- Two of these form the sides of a pulley block that hangs free between an elastic cord and a rope.
- Datum: the sheave's axle, 8 mm. The sheave is 64 mm across and 16 mm wide, with 2 mm between its face and each side. The rope is 5 mm.
- The elastic pulls on an 8 mm pin, 76 mm behind the axle.
- A ring magnet, 24 mm across, sits between the sides 54 mm behind the axle, on a 4 mm screw.
- Pull on the block: 2,400 N, shared equally by the two.
- The rope goes slack after every shot and must not leave the sheave.
- Room: 55 mm above the axle.
- Outdoors.
- 60 a year.

Each cheek carries 1,200 N from axle to pin in a straight line, so it can be a flat plate. I laser-cut it from 3 mm 5052, tumble the edges so that they don't chafe the rope, and anodise it.

Round the axle it is a disc of 42 mm radius, 10 mm more than the sheave. A slack 5 mm rope can't slip through the 2 mm gap beside the sheave, and the rim keeps it from climbing over. The disc also stays inside the 55 mm of room.

The tail is 30 mm wide with a round end. At the pin's 8.4 mm hole, 21.6 × 3 = 65 mm² are left, so the stress is 18 MPa; the pin bears 1,200 / (8 × 3) = 50 MPa. The magnet's 4.5 mm hole takes away less than the pin's does. Both cheeks are the same, since nothing on them is handed.

CAD program (build123d, mm):

```python
"""Block cheek."""

from build123d import *

CLEARANCE = {3: 3.4, 4: 4.5, 5: 5.5, 6: 6.6, 8: 9, 10: 11}  # ISO 273, medium
MAGNET_X = -54
BLOCK_SHEAVE_D = 64
BLOCK_T = 3
BLOCK_TAIL = 76
PIN_HOLE = 8.4


def boss(start, along, d, length, mode=Mode.ADD):
    add(Solid.make_cylinder(d / 2, length, Plane(start, z_dir=along)), mode=mode)


def hole(start, along, d, length):
    boss(start, along, d, length, Mode.SUBTRACT)


with BuildPart() as cheek:
    with BuildSketch():
        Circle(BLOCK_SHEAVE_D / 2 + 10)
        with Locations((-BLOCK_TAIL / 2, 0)):
            SlotCenterToCenter(BLOCK_TAIL, 30)
        with Locations((0, 0), (-BLOCK_TAIL, 0)):
            Circle(PIN_HOLE / 2, mode=Mode.SUBTRACT)
    extrude(amount=BLOCK_T)
    hole((MAGNET_X, 0, 0), (0, 0, 1), CLEARANCE[4], BLOCK_T)

result = cheek.part
```
